A robot's gripper turns on a 20 mm spindle in two 6804 bearings. Something behind the rear bearing must keep the spindle from being pulled out forward, yet let the gripper come off in the field with one screw.

- The hand and its load weigh 6.6 kg and can hang straight down: 65 N, plus knocks.
- Rear bearing: inner ring 23.8 mm across its outside. Its seal and outer ring stand still.
- The spindle has an M5 cross thread 4.5 mm behind the bearing's rear face. An M5 × 10 set screw goes in there, and also clamps the motor's shaft inside; its outer end then stands 13 mm from the axis.
- Room: a 32 mm bore, 10.5 mm long, between the bearing and the motor.
- Rain may get in. Five robots a year, one each.

The spindle's set screw is there anyway, so I let it hold this ring too. The ring is turned from free-cutting steel, with a 20.1 mm bore that slides on the spindle, and has one 5.2 mm cross hole. The screw passes through it into the spindle, and acts as a pin. With the screw out, the spindle slides forward.

The outside is 27 mm, 2.5 mm clear of the bore all round. The screw ends 0.5 mm below its rim and bears on 2.95 mm of wall: 65 / (5 × 2.95) is about 4 MPa, so knocks don't matter.

Towards the bearing the ring steps down to 23 mm for its last 0.6 mm. Only this nose can touch the inner ring, and the rest stays off the seal. At 9.45 mm long it leaves 0.05 mm of play at the bearing and 1 mm at the motor. It is zinc plated.

CAD program (build123d, mm):

```python
"""Roll collar."""

from collections import namedtuple
from functools import cache
from build123d import *

AXLE_D = 20
ROLL_FACE = 95
ROLL_SEATS = (108, 122.5)
ROLL_SET_X = 103.5
Motor = namedtuple("Motor", "width nose tail thick can can_l can_z boss boss_h shaft shaft_l key holes screw deep")
SMALL_MOTOR = Motor(40, 18, 40, 33, 31.5, 52, -16.5, 13, 1, 8, 15, 0, ((13, 15), (13, -15), (-35, 15), (-35, -15)), 4, 6)
ROLL_UNIT = SMALL_MOTOR._replace(thick=42, can=0, boss=27.5, boss_h=2.5)  # its motor lies inside the case


def frame(origin, z, x):
    return Plane(origin=origin, x_dir=x, z_dir=z).location


X = Vector(1, 0, 0)
Y = Vector(0, 1, 0)
HIGH = (Align.CENTER, Align.CENTER, Align.MAX)
CUT = Mode.SUBTRACT


def section(points, edge=0.5):
    """Half the section of a round piece through (radius, z), with its outer corners chamfered."""
    corners = [Vector(*p) for p in points]
    area = sum(a.cross(b).Z for a, b in zip(corners, corners[1:] + corners[:1]))
    outline = []
    for a, b, c in zip(corners[-1:] + corners, corners, corners[1:] + corners[:1]):
        u, v = (a - b).normalized(), (c - b).normalized()
        if edge and b.X > 0 and abs(u.dot(v)) < 0.01 and v.cross(u).Z * area > 0 and min((a - b).length, (c - b).length) > 2.4 * edge:
            outline += [b + u * edge, b + v * edge]
        else:
            outline.append(b)
    with BuildSketch(Plane.XZ) as half:
        Polygon(*[(p.X, p.Y) for p in outline], align=None)
    return half.sketch


def bores(d, places, depth=400):
    """Holes in the piece being built, from each place down its z."""
    with Locations(*places):
        Cylinder(d / 2, depth, align=HIGH, mode=CUT)


@cache
def make_roll_collar():
    """The set screw pins it to the spindle, behind the rear bearing's inner ring. With that one screw out, the hand pulls off.
    z runs forward along the spindle; the bearing's rear face is at z = 108."""
    rear, front, r = ROLL_FACE + ROLL_UNIT.boss_h + 1, ROLL_SEATS[0] - 0.05, AXLE_D / 2 + 0.05
    with BuildPart() as collar:
        revolve(section([(r, rear), (13.5, rear), (13.5, front - 0.6), (11.5, front - 0.6), (11.5, front), (r, front)], 0.2), Axis.Z)
        bores(5.2, [frame((13.5, 0, ROLL_SET_X), X, Y)], 13.5)
    return collar.part


result = make_roll_collar()
```
